Inside a toy gearbox, this wheel turns a drive through a right angle: at 31 rpm it must drive a 10-tooth pinion of module 0.4 at about 88 rpm, with up to 16 mN·m if the output is held. Measured from the pinion's axis along the wheel's own axis, which crosses it, the pinion's tips reach 2.52 mm and its roots 1.58 mm, the end of the wheel's hexagon shaft (1.7 mm across flats) stands at 8.4 mm, and a polycarbonate bearing cup, 4.15 mm across at its floor, runs from 7.6 to 9.8 mm. The pinion's teeth cover 5.0 to 7.4 mm from the wheel's axis; the wheel is pushed on by hand, runs dry, can float 0.1 mm toward the pinion, and is needed 100,000 times a year.

For 88 rpm from 31 the wheel needs 28 teeth. At module 0.4 their pitch radius is 5.6 mm, so the teeth stand between radii of 5.5 and 6.5 mm, inside the pinion's width. Acetal suits both the mesh and the dry bearing, and moulding forms the face teeth without cutting.

The teeth hang from a disc 1.3 mm thick, whose face clears the pinion's tips by 0.34 mm, or 0.24 mm at the end of the float. They are 1.1 mm high at their inner ends and 0.8 mm at their outer ones, where their pitch grows wider than the pinion's.

A long hub rises from the disc and runs in the cup itself, so no steel corner turns in the case. It narrows to 4 mm at its end, and a shallow well there keeps the gate's scar off the thrust face.

The hexagon bore ends at a ledge level with the shaft's end, so pushing home sets the height. Three small ribs crush to grip the shaft.

The part in CadQuery (millimetres):

```python
"""Crown wheel. Its teeth stand down from the underside of its disc. It is pressed on until the shaft meets the floor of its bore.
Z = 0 is the disc's underside, 2.86 mm from the pinion's axis; +Z points away from the pinion."""

import cadquery as cq
from math import cos, pi, radians, sin, tan

LEAST_DRAFT = 0.7
CRUSH, RIB_W = 0.2, 0.5  # on the diameter, over the ribs that the shaft crushes; a rib's width
MODULE = 0.4
SHIFT = 0.4  # added on pinions, taken off wheels
PINION_TEETH = 10
CROWN_TEETH = 28
HUB_D = 4
PINION_LEAD_IN = 0.2
GATE_WELL = (3, 0.35)  # in a journal's end: diameter, depth
HUB_END = 9.6  # from the pinion's axis to the end of the hub
CROWN_RING, CROWN_TOOTH = (5.5, 6.5), (0.95, 0.25)  # inner and outer radius of the teeth; their width at root and tip
CROWN_DISC, CROWN_DEPTH, CROWN_FLOOR = 1.3, (0.7, 0.4), 1.2  # depth of its teeth under and over the pitch line; the floor of its bore
CROWN_RELIEF = 0.3  # the teeth are so much lower at their outer ends, where their pitch is wider than the pinion's
CROWN_ROOT = MODULE * (PINION_TEETH / 2 + SHIFT) + CROWN_DEPTH[0]
PIN_HOLE = 1.2
HEX_AF = 1.7
HEX_MOUTH = 2.3


def ribbed(across_flats, sides):
    """A bore whose flats centre a shaft; every other flat has a rib that the shaft crushes."""
    points = []
    for k in range(sides):
        rib = [(across_flats / 2, -RIB_W / 2), ((across_flats - CRUSH) / 2, 0), (across_flats / 2, RIB_W / 2)]
        corner = (across_flats / 2, across_flats / 2 * tan(pi / sides))
        points += turned([*([] if k % 2 else rib), corner], 360 * k / sides)
    return points


def lead_in(d, z):
    """The chamfer at a bore's mouth, d across at z."""
    depth = min(d / 3, 0.6)
    return cq.Workplane(obj=cq.Solid.makeCone(d / 2, d / 2 - depth * tan(radians(40)), depth, cq.Vector(0, 0, z)))


def turned(points, angle):
    """An outline turned about the origin."""
    c, s = cos(radians(angle)), sin(radians(angle))
    return [(x * c - y * s, x * s + y * c) for x, y in points]


def tooth_outline(tip):
    """A tooth's section, from the disc's underside down to its tip."""
    root_w, tip_w = CROWN_TOOTH
    return [(-root_w / 2, 0), (-tip_w / 2, -tip), (tip_w / 2, -tip), (root_w / 2, 0)]


height, top = sum(CROWN_DEPTH), HUB_END - CROWN_ROOT
disc_r = CROWN_RING[1] + 0.1

# The hub runs in a cup of the case, with the cup's draft; a well keeps the gate's scar off its thrust face.
crown = (
    cq.Workplane("XZ")
    .polyline([
        (0, 0),
        (disc_r, 0),
        (disc_r, CROWN_DISC),
        (HUB_D / 2 + (top - CROWN_DISC) * tan(radians(LEAST_DRAFT)), CROWN_DISC),
        (HUB_D / 2, top - PINION_LEAD_IN),
        (HUB_D / 2 - PINION_LEAD_IN, top),
        (GATE_WELL[0] / 2, top),
        (GATE_WELL[0] / 2, top - GATE_WELL[1]),
        (0, top - GATE_WELL[1]),
    ])
    .close()
    .revolve(360, (0, 0, 0), (0, 1, 0))
)

tooth = (
    cq.Workplane("YZ", origin=(CROWN_RING[0], 0, 0))
    .polyline(tooth_outline(height))
    .close()
    .workplane(offset=CROWN_RING[1] - CROWN_RING[0])
    .polyline(tooth_outline(height - CROWN_RELIEF))
    .close()
    .loft(ruled=True)
)
for k in range(CROWN_TEETH):
    crown = crown.union(tooth.rotate((0, 0, 0), (0, 0, 1), 360 * k / CROWN_TEETH))

bore = cq.Workplane("XY").polyline(ribbed(HEX_AF, 6)).close().extrude(top - CROWN_FLOOR)
pin_hole = cq.Workplane("XY").circle(PIN_HOLE / 2).extrude(top)

result = crown.cut(bore).cut(pin_hole).cut(lead_in(HEX_MOUTH, 0))
```
